We need the bracket that holds the motor end of a foam cutter's base slide on the bench; 120 a year.

Datum: the motor's mounting face and the screw axis, 28 mm above the bench.
- Motor: NEMA 17, 22 mm pilot, four M3 on a 31 mm square. Its screws are driven from the slide's side.
- Screw bearing: 19 mm body, with a 22 mm flange whose seating face is 42 mm from the datum. A 35 mm ring holds it with two M3 screws, 14 mm above and below the axis.
- Between them: a coupling 19 mm across, with set screws that must be reached.
- Two guide rods, 35 mm either side of the axis. Each has an 8 mm spigot at the motor face, then a 10 mm journal in a loose 40 mm sleeve, and a shoulder 44 mm from the datum.
- Bench: two M6 bolts from below, 76 mm apart, 11 mm out from the motor face.

The screw pushes or pulls with 150 N, and 400 N in a stall. Indoor use.

Motor and bearing need two parallel walls, 44 mm apart over their outsides, with an open space between them for the coupling. A hat section folded from 2 mm S355MC, the cold-forming grade, gives both walls and both feet in one piece. At 120 a year, laser and folding need only a mandrel and a jig.

Folding alone won't line up the seats. The 22 mm motor seat, the 19 mm bearing seat and the 8 and 10 mm rod seats are therefore reamed afterwards in the jig. The inner wall has four 8.5 mm holes opposite the motor's 3.4 mm ones, so that screws, washers and key pass through. The underside stays open for the coupling's set screws.

The feet are 20 mm long with 6 mm corners. The outer one has two 8.7 mm holes for self-clinching M6 nuts, so the bench bolts need no spanner on top. Bends have an inside radius of 2 mm, one sheet thickness. Two spare 4 mm holes sit above the motor. Black powder coat protects the steel. The reamed seats, and the nut holes with their rims, are masked for it, as a film of 0.06 mm would close them by 0.12 mm.

The model, in CadQuery:

```python
"""Motor bracket. Its outer wall takes the NEMA 17 face, its inner wall the screw's bearing.

The origin lies on the bench, in the plane of the motor's face and 28 mm below the screw axis; y runs toward the slide, z up."""

import cadquery as cq

AXIS_HEIGHT = 28
SHEET = 2
BEND_R = 2
WIDTH = 100
BRACKET_DEPTH = 44
BRACKET_HEIGHT = 60
FOOT = 20
FOOT_R = 6
FOOT_HOLE = 8.7  # for self-clinching M6 nuts; the bench's bolts come into them from below
FOOT_HOLE_PITCH = 76
FOOT_HOLE_OUT = 11
ACCESS_HOLE = 8.5  # for the motor screws, their washers and their key
SPARE_HOLE, SPARE_HOLE_AT = 4, 23.5  # above each base motor, so far from its axis both ways
M3_CLEAR = 3.4
ROD_D = 14
ROD_PITCH = 70
ROD_SEAT = ROD_D + 0.05  # for a bracket without a motor; not cut in this one
SPIGOT_SEAT = 8
JOURNAL_SEAT = 10
END_SEAT = 12
MOTOR_HOLES = 31
MOTOR_SEAT = 22  # reamed in line with the seat of the screw's bearing
BEARING_SEAT = 19
RETAINER_HOLES = 28
SIDES = (-1, 1)


def folded(outside):
    """A sheet that is folded along these outside corners, with the metal on the right hand."""
    points = [cq.Vector(*p) for p in outside]
    ways = [(b - a).normalized() for a, b in zip(points, points[1:])]
    rights = [cq.Vector(w.y, -w.x) * SHEET for w in ways]
    inside = [points[0] + rights[0], *(p + a + b for p, a, b in zip(points[1:], rights, rights[1:])), points[-1] + rights[-1]]
    outline = [(p.x, p.y) for p in points + inside[::-1]]
    sheet = cq.Workplane("YZ", origin=(-WIDTH / 2, 0, 0)).polyline(outline).close().extrude(WIDTH)
    for k, (a, b) in enumerate(zip(ways, ways[1:]), 1):
        outer, inner = (points[k], inside[k]) if a.cross(b).z < 0 else (inside[k], points[k])
        for corner, radius in ((outer, BEND_R + SHEET), (inner, BEND_R)):
            sheet = sheet.edges(cq.selectors.NearestToPointSelector((0, corner.x, corner.y))).fillet(radius)
    return sheet


def wall(y):
    """A workplane square to the rods, centred on the screw axis; its x is the piece's x, its y the piece's z."""
    return cq.Workplane("XZ", origin=(0, y, AXIS_HEIGHT))


def bracket_holes(outer, motor):
    """The holes (across, toward the web, diameter) round the screw axis in a bracket's outer or inner wall."""
    holes = [(s * ROD_PITCH / 2, 0, SPIGOT_SEAT if outer else JOURNAL_SEAT if motor else ROD_SEAT) for s in SIDES]
    if motor:
        holes.append((0, 0, MOTOR_SEAT if outer else BEARING_SEAT))
        holes += [(a * MOTOR_HOLES / 2, b * MOTOR_HOLES / 2, M3_CLEAR if outer else ACCESS_HOLE) for a in SIDES for b in SIDES]
    if not outer:
        holes += [(0, s * RETAINER_HOLES / 2, M3_CLEAR) for s in SIDES] if motor else [(0, 0, END_SEAT)]
    return holes


def base_holes(outer, motor):
    """The same, with the two spare holes above the motor."""
    return bracket_holes(outer, motor) + [(s * SPARE_HOLE_AT, SPARE_HOLE_AT, SPARE_HOLE) for s in SIDES if outer and motor]


motor = True

bracket = folded([(-FOOT, SHEET), (0, SHEET), (0, BRACKET_HEIGHT), (BRACKET_DEPTH, BRACKET_HEIGHT), (BRACKET_DEPTH, SHEET), (BRACKET_DEPTH + FOOT, SHEET)])
bracket = bracket.edges("|Z").edges("<Y or >Y").fillet(FOOT_R)
bracket = bracket.cut(
    cq.Workplane("XY", origin=(0, -FOOT_HOLE_OUT, 0))
    .rarray(FOOT_HOLE_PITCH, 1, 2, 1)
    .circle(FOOT_HOLE / 2)
    .extrude(SHEET)
)
for y, outer in ((SHEET, True), (BRACKET_DEPTH, False)):
    for x, z, d in base_holes(outer, motor):
        bracket = bracket.cut(wall(y).moveTo(x, z).circle(d / 2).extrude(SHEET))

result = bracket
```
